Closes a small valve chamber from below, in the aluminium body of an air-driven table that stands flat on a machine bed. Heights are from the body's underside, on the valve's axis.

- Chamber: M24x1 thread to 7 mm, 23 mm bore to a flat ceiling at 8.5 mm. Air at 8 bar enters through a slanted 3 mm hole in the ceiling, 6.4 mm off the axis.
- Poppet: head 6.2 mm across, its lower face at 6.3 mm; it may sink to 5.5 mm and must be stopped there. A stub 2.6 mm across hangs 1.5 mm below the head.
- Spring under the poppet: 3.6 mm outside, lower end at 1.5 mm.
- Seal: O-ring 19.5 x 1.5, against the ceiling.
- Nothing may stand below the underside.
- 300 a year, opened only for service.

The plug does three jobs: it closes the chamber, guides the spring and stops the poppet. I turn it from brass C360, which cuts well and does not rust in the air way.

Its rim butts on the ceiling, so the depth is right without measuring. Round the rim, 19.2 mm across, a step 1.15 mm high holds the O-ring and squeezes its 1.5 mm cord by 23%.

Inside the rim a recess 17 mm across is 3 mm deep. Its floor lies at 5.5 mm, where the poppet must stop, and the width lets air from the off-centre hole reach the valve. A 3.8 mm hole in the middle takes spring and stub down to 1.5 mm.

The underside sits 0.3 mm inside the body. A hexagon socket would run into the spring's hole, so two pin holes, 2.5 mm across and 2 deep, 15 mm apart, take a pin spanner.

The part in build123d (millimetres):

```python
"""Poppet plug."""

from math import cos, radians, sin
from build123d import *

UP = (0, 0, 1)
DOWN = (0, 0, -1)
RIGHT = (1, 0, 0)


def steps(z, *rows, inside=False):
    """Section (d, z) of a stepped round from z upward. A row: d, its end, chamfers at its start and end."""
    points, side = [], 2 if inside else -2
    for d, end, *chamfers in rows:
        a, b = (*chamfers, 0, 0)[:2]
        points += [(d + side * a, z), (d, z + a), (d, end - b), (d + side * b, end)]
        z = end
    return list(dict.fromkeys((round(d, 6), round(z, 6)) for d, z in points))


def polar(r, *angles):
    return [(r * cos(radians(a)), r * sin(radians(a))) for a in angles]


COVER_PIN = (2.5, 2)
CHAMBER_THREAD = 24
CHAMBER_TAPPED = 7
CHAMBER_FLOOR = 5.5
CHAMBER_TOP = 8.5
POPPET_SPRING_D = 3.6
POPPET_SPRING_Z = 1.5
POPPET_PLUG_Z, POPPET_PLUG_PINS, FACE_SEAL = 0.3, polar(7.5, 0, 180), 1.15
POPPET_PLUG_OUT = steps(POPPET_PLUG_Z, (CHAMBER_THREAD, CHAMBER_TAPPED - 0.5, 0.6, 0.6), (CHAMBER_THREAD - 1.2, CHAMBER_TOP - FACE_SEAL), (19.2, CHAMBER_TOP))
POPPET_PLUG_HOLES = [(17, CHAMBER_TOP - CHAMBER_FLOOR), (POPPET_SPRING_D + 0.2, CHAMBER_TOP - POPPET_SPRING_Z)]


def turn(outside, inside=(), grooves=(), mode=Mode.ADD):
    """Revolves a section about z and cuts its grooves (d, z, width)."""
    inside = inside or [(0, outside[0][1]), (0, outside[-1][1])]
    with BuildSketch(Plane.XZ) as section:
        Polygon(*dict.fromkeys((d / 2, z) for d, z in [*outside, *inside[::-1]]), align=None)
        for d, z, width in grooves:
            with Locations((d / 2, z)):
                Rectangle(5, width, align=Align.MIN, mode=Mode.SUBTRACT)
    return revolve(section.sketch, Axis.Z, mode=mode)


def holes(section, way, *mouths):
    with BuildPart() as tool:
        turn(section)
    add([at(mouth, way) * tool.part for mouth in mouths], mode=Mode.SUBTRACT)


def at(point, way):
    across = Vector(UP).cross(Vector(way)) * way[0] if way[0] else RIGHT
    return Location(Plane(point, x_dir=across, z_dir=way))


def level(places, z):
    return [(x, y, z) for x, y in places]


with BuildPart() as p:
    turn(POPPET_PLUG_OUT)
    holes(steps(0, *POPPET_PLUG_HOLES), DOWN, (0, 0, CHAMBER_TOP))
    holes(steps(0, COVER_PIN), UP, *level(POPPET_PLUG_PINS, POPPET_PLUG_Z))

result = p.part
```
